A centrifugal clutch has two shoes, and this part carries them round with the engine's crank. The crank ends in a shoulder and an M8 × 1 thread, which starts 2 mm past the shoulder, after a relief, and ends 10 mm past it. Each shoe swings on a shoulder bolt with an M6 × 1 thread 7.5 mm long, parallel to the crank and 18 mm from its axis, on opposite sides. The crankcase face round the crank stands 0.5 mm past the shoulder, toward the clutch, with a 22 mm opening, and the surrounding bore has a radius of 27 mm. At 7,500 rpm it passes up to 4 N·m, and each shoe pulls on its bolt with up to 500 N. Output is 30,000 a year.

Two pivots and a central thread need only a flat arm. Pressed and sintered steel gives its outline without milling, and only the three threads are cut afterwards.

The arm is 8 mm thick, which holds the full 7.5 mm of bolt thread. It is widest at the crank, about 23 mm, and narrows to rounded ends 24.5 mm from the axis. That leaves 2.5 mm to the bore and at least 3.5 mm of metal round each M6 thread. Torque adds little to the bolts: 4,000 / (2 × 18) = 111 N each.

A hub 16 mm wide and 2 mm high seats on the crank's shoulder. It holds the turning arm 1.5 mm off the crankcase face and lengthens the M8 thread to 10 mm. The first 2 mm lie over the crank's relief, so 8 mm engage; without the hub it would be 6 mm. With only two levels, the part presses in a simple tool.

The part in CadQuery (millimetres):

```python
"""Clutch carrier.

Z = 0 is the arm's face toward the shoes; +Z points to the crankcase.
The hub's end, at Z = 10, seats on the crank's shoulder.
"""

import cadquery as cq

CARRIER_T = 8
CARRIER_HUB = 2
SHOE_PIVOT = 18

CARRIER = [
    (-SHOE_PIVOT - 6.5, 6),
    (0, 12),
    (SHOE_PIVOT + 6.5, 6),
    (SHOE_PIVOT + 6.5, -6),
    (0, -12),
    (-SHOE_PIVOT - 6.5, -6),
]

blank = (
    cq.Workplane("XY")
    .polyline(CARRIER)
    .close()
    .extrude(CARRIER_T)
    .edges("|Z")
    .edges(">Y or <Y")
    .fillet(14)
    .edges("|Z")
    .edges(">X or <X")
    .fillet(6)
    .faces(">Z")
    .workplane(origin=(0, 0, 0))
    .circle(16 / 2)
    .extrude(CARRIER_HUB, taper=10)
)

result = (
    blank.faces(">Z")
    .workplane(origin=(0, 0, 0))
    .hole(8)
    .faces(">Z")
    .workplane(origin=(0, 0, 0))
    .pushPoints([(SHOE_PIVOT, 0), (-SHOE_PIVOT, 0)])
    .hole(6)
)
```
